The battery of this drone needs a tray, which is also a link in the landing load path. Positions are x, y from its centre.

Four posts rise from it at (±45, ±65) and four hang below it at (±54, ±65), all with M3 threads in their ends. On a hard landing each lower post pushes up with about 80 N, while the 0.8 kg pack presses down with about 60 N. The pack is 50 mm wide in x and 150 mm long, and lies on foam. Two straps, 20 mm wide and 1.5 mm thick, go round pack and tray at y = ±35, close against the pack's sides.

Leads come down at (±49.5, ±59.5) with their plugs already fitted; a plug measures 10.2 x 5.2 mm. Keep within 130 x 150 mm, and keep it light. Ten a year.

A flat plate does all of this, so the tray is laser-cut from 2 mm 6061 sheet, 120 x 142 mm.

The upper and lower posts stand only 9 mm apart. Landing load therefore crosses the plate on a short lever: 80 N x 9 mm = 0.72 N m at each corner. The metal round these holes stays whole, apart from the cable eyes.

Each eye is 13 mm across, because the plug's diagonal is 11.4 mm. The leads can then be threaded with their plugs on. The eyes are centred at y = ±55, because at ±59.5 they would break into the posts' holes.

Strap slots, 26 x 6 mm, sit at x = ±25.75, in line with the pack's sides, so the straps pull straight down. Five windows with 6 mm corner radii lighten the middle, where the foam spreads the pack's load over the bars that remain.

The plate is tumbled to take the sharp edges off the slots, which would otherwise cut the straps, and then anodised.

The model, in CadQuery:

```python
"""Tray."""

import cadquery as cq

M3_CLEAR = 3.4
PLATE_T = 2
BAY_POST, DECK_POST = (45, 65), (54, 65)
LANE = (49.5, 59.5)
LANE_EYE_Y = 55
LANE_EYE_D = 13
TRAY_SIZE = (120, 142)
PACK_SIZE = (50, 150, 48)
STRAP_Y = 35
STRAP_W = 20
STRAP_T = 1.5
STRAP_SLOT = 6


def corners(x, y):
    return [(x, y), (-x, y), (-x, -y), (x, -y)]


def rounded_plates(width, height, radius, points):
    return (
        cq.Workplane("XY")
        .pushPoints(points)
        .rect(width, height)
        .extrude(PLATE_T)
        .edges("|Z")
        .fillet(radius)
    )


STRAP_SLOTS = corners((PACK_SIZE[0] + STRAP_T) / 2, STRAP_Y)

tray = (
    rounded_plates(*TRAY_SIZE, 5, [(0, 0)])
    .cut(rounded_plates(22, 36, 6, [(0, 0), (42, 0), (-42, 0)]))
    .cut(rounded_plates(28, 28, 6, [(0, 42), (0, -42)]))
    .faces(">Z")
    .workplane(origin=(0, 0, 0))
    .pushPoints(STRAP_SLOTS)
    .slot2D(STRAP_W + STRAP_SLOT, STRAP_SLOT, 90)
    .cutThruAll()
    .pushPoints(corners(LANE[0], LANE_EYE_Y))
    .circle(LANE_EYE_D / 2)
    .cutThruAll()
    .pushPoints(corners(*BAY_POST) + corners(*DECK_POST))
    .circle(M3_CLEAR / 2)
    .cutThruAll()
)

result = tray
```
